To tension a crawler's track, this fixed axle must move the idler wheel at least 8 mm fore and aft, stay square and lock from outside. Measured from the inner plate's inside face, the outer plate is at 55 mm and the wheel's two bearings, 17 mm in bore, fill 12 to 17 and 43 to 48 mm; a loose sleeve fills the space from 48.2 mm to the outer plate. Both plates have a 4.2 mm hole on one line, and the outer plate also has a 4.5 mm arc slot at 9 mm radius round that hole, reaching 70 degrees to each side. The track pulls on the wheel with up to 37 N, and 100 axles are made a year.

An eccentric gives the travel without a slide. The axle swings on the line of the two plate holes, 4.5 mm off its middle, so 70 degrees each way moves the wheel 2 x 4.5 x sin 70 = 8.5 mm. Since it is held at both ends of one line, it stays square.

I turn it from aluminium and drill the off-centre holes in a jig. The inboard end takes a pressed 4 mm pin, whose hole is reamed to 3.98 mm, since a drill alone cuts too wide for a press fit. The outboard end has two M4 threads, one on the swing line and one 9 mm away for the slot. At the lock the pull is only 37 x 4.5 / 9 = 18.5 N.

A 19.5 mm collar ends 0.2 mm short of the first bearing and takes side push on its inner ring. The journal is 16.985 mm, so both bearings slide on from one end. Between them the axle is waisted to 12 mm, which saves about 6 g.

CAD program (OpenSCAD, mm):

```openscad
// Idler axle. It swings on a pin and a screw that lie in one line off its middle, so it stays square; a second screw in the outer plate's arc sets and locks it.
// z = 0 is the middle of the wheel, 30 mm from the inner plate's inside face, and z points to the outer plate.

$fn = 96;
eps = 0.01;

SIDES = [-1, 1];
LEAD_IN = 0.5;
THREAD_PITCH = 0.7;  // M4
HULL_W = 173;
PAD_H = 0.5;  // seats of the side plates
TRACK_X = 120;
IDLER_W = 36;
IDLER_THROW = 4.5;
DOWEL_D = 4;
DOWEL_TIGHT = 0.02;
PLATE_X = HULL_W / 2 + PAD_H;
INNER_T = 3;
SPACER_L = 55;
INNER_X = PLATE_X + INNER_T;
OUTER_X = INNER_X + SPACER_L;
END_TAP = 9;
IDLER_PIN_L = 12;
IDLER_PIN_OUT = 2.8;
IDLER_WAIST_D = 12;
IDLER_WAIST_L = 20;
IDLER_AXLE_D = 17;
IDLER_COLLAR_D = 19.5;
IDLER_FLOAT = 0.4;
RING_LOOSE = 0.015;

IDLER_AXLE_ENDS = [INNER_X - TRACK_X, OUTER_X - TRACK_X];
IDLER_JOURNAL_D = IDLER_AXLE_D - RING_LOOSE;
IDLER_PIN_HOLE = IDLER_PIN_L - IDLER_PIN_OUT + 2;
IDLER_COLLAR_Z = -IDLER_W / 2 - IDLER_FLOAT / 2;

function drilled_depth(depth) = depth + 3 * THREAD_PITCH;

function tap_drill(size) = size - THREAD_PITCH;

// A blind hole from z = 0 down, with the drill's point.
module drilled_hole(d, depth) {
    rotate_extrude()
        polygon([
            [0, -depth - 0.3 * d],
            [d / 2, -depth],
            [d / 2, eps],
            [0, eps]
        ]);
}

// A tapped hole from z = 0 down, with its drilled run-out.
module blind_thread(size, depth) {
    drilled_hole(tap_drill(size), drilled_depth(depth));
    translate([0, 0, -depth])
        cylinder(d = size, h = depth + eps);
}

// The turned outline, as (radius, z).
module axle_body() {
    collar_r = IDLER_COLLAR_D / 2;
    journal_r = IDLER_JOURNAL_D / 2;
    waist_r = IDLER_WAIST_D / 2;
    waist_z = IDLER_WAIST_L / 2;

    rotate_extrude()
        polygon([
            [0, IDLER_AXLE_ENDS[0]],
            [collar_r - LEAD_IN, IDLER_AXLE_ENDS[0]],
            [collar_r, IDLER_AXLE_ENDS[0] + LEAD_IN],
            [collar_r, IDLER_COLLAR_Z],
            [journal_r, IDLER_COLLAR_Z],
            [journal_r, -waist_z - LEAD_IN],
            [journal_r - LEAD_IN, -waist_z],
            [waist_r, -waist_z],
            [waist_r, waist_z],
            [journal_r - LEAD_IN, waist_z],
            [journal_r, waist_z + LEAD_IN],
            [journal_r, IDLER_AXLE_ENDS[1] - LEAD_IN],
            [journal_r - LEAD_IN, IDLER_AXLE_ENDS[1]],
            [0, IDLER_AXLE_ENDS[1]]
        ]);
}

difference() {
    axle_body();

    for (s = SIDES)
        translate([s * IDLER_THROW, 0, IDLER_AXLE_ENDS[1]])
            blind_thread(4, END_TAP + 1);

    translate([IDLER_THROW, 0, IDLER_AXLE_ENDS[0]])
        rotate([180, 0, 0])
            drilled_hole(DOWEL_D - DOWEL_TIGHT, IDLER_PIN_HOLE);
}
```
